- The floor under a drone's two lift batteries; it also anchors their straps.
- Datum: the tray's middle; x across, y aft.
- Two frames, 4 thick, stand with their inner faces at x = ±74. They can be slotted to suit. Cross walls leave 198 between them lengthwise.
- Packs: two, each 65 wide, 190 long, 76 high and 1.95 kg, centred at x = ±34 on thin mats. A 0.24 kg pack rides on top, from y = -53 to -19.
- Lifting loops stand on the packs from y = -10 to 10, and sockets from 55 to 91. Straps must miss all of these.
- Straps: two, 20 wide and 1.5 thick, round both packs together.
- Worst load: 9.2 g at touch-down, 370 N spread over the floor.
- 60 needed a year.

A floor 148 mm wide under 370 N bends most near its lightening holes: about 5,400 N mm on 138 mm of wood. In 3 mm birch plywood that is 26 MPa, which it stands only along the grain of its faces; across that grain, three plies are good for only about 10. So the tray is one flat laser-cut sheet, 194 long, with no ribs, and it must be cut with the face grain running across, from frame to frame.

Two tongues a side, each 30 long and 52 from the middle, pass through the frames and end flush outside. They carry the load in shear, about 1 MPa, and the glue only has to keep them there.

The straps go where the tops of the packs are free, at y = -71 and 44. Their slots are 3 wide and start at x = 66.5, right at the packs' flanks, so a strap pulls straight down and cannot let the packs shift sideways. Four holes of 28 mm under the packs save weight.

The model, in CadQuery:

```python
"""Battery tray."""

import cadquery as cq

BOND = 0.1  # glue line
PLY = 4  # frames, bulkheads and loaded ribs
THIN_PLY = 3  # trays and light ribs
FRAME_X = 76
TRAY_FLOORS = {"Battery tray": (-686, -492, -44), "Payload floor": (-470, -270, -68)}  # from, to, underside
TENON, TENON_INSET = 30, 45
BATTERY = (65, 190, 76)
BATTERY_Y = -589
BATTERY_SPACER = (180, 70, 3)  # sponge between the packs, which leaves them room to swell
BATTERY_X = (BATTERY[0] + BATTERY_SPACER[2]) / 2
STRAP_Y, STRAP = (-660, -545), (20, 1.5)
FRAME_FACE = FRAME_X - PLY / 2

first, last, _ = TRAY_FLOORS["Battery tray"]
tenons = (first + TENON_INSET, last - TENON_INSET)

piece = (
    cq.Workplane("XY")
    .rect(2 * (FRAME_FACE - BOND), last - first)
    .extrude(THIN_PLY)
    .pushPoints([(0, y - (first + last) / 2) for y in tenons])
    .rect(2 * FRAME_X + PLY, TENON)
    .extrude(THIN_PLY)
    .pushPoints([(way * (BATTERY_X + BATTERY[0] / 2 + STRAP[1]), y - BATTERY_Y) for way in (-1, 1) for y in STRAP_Y])
    .rect(2 * STRAP[1], STRAP[0] + 2 * BOND)  # the strap pulls against the slot's inner edge
    .cutBlind(THIN_PLY)
    .rarray(2 * BATTERY_X, 130, 2, 2)
    .circle(14)
    .cutBlind(THIN_PLY)
)

result = piece
```
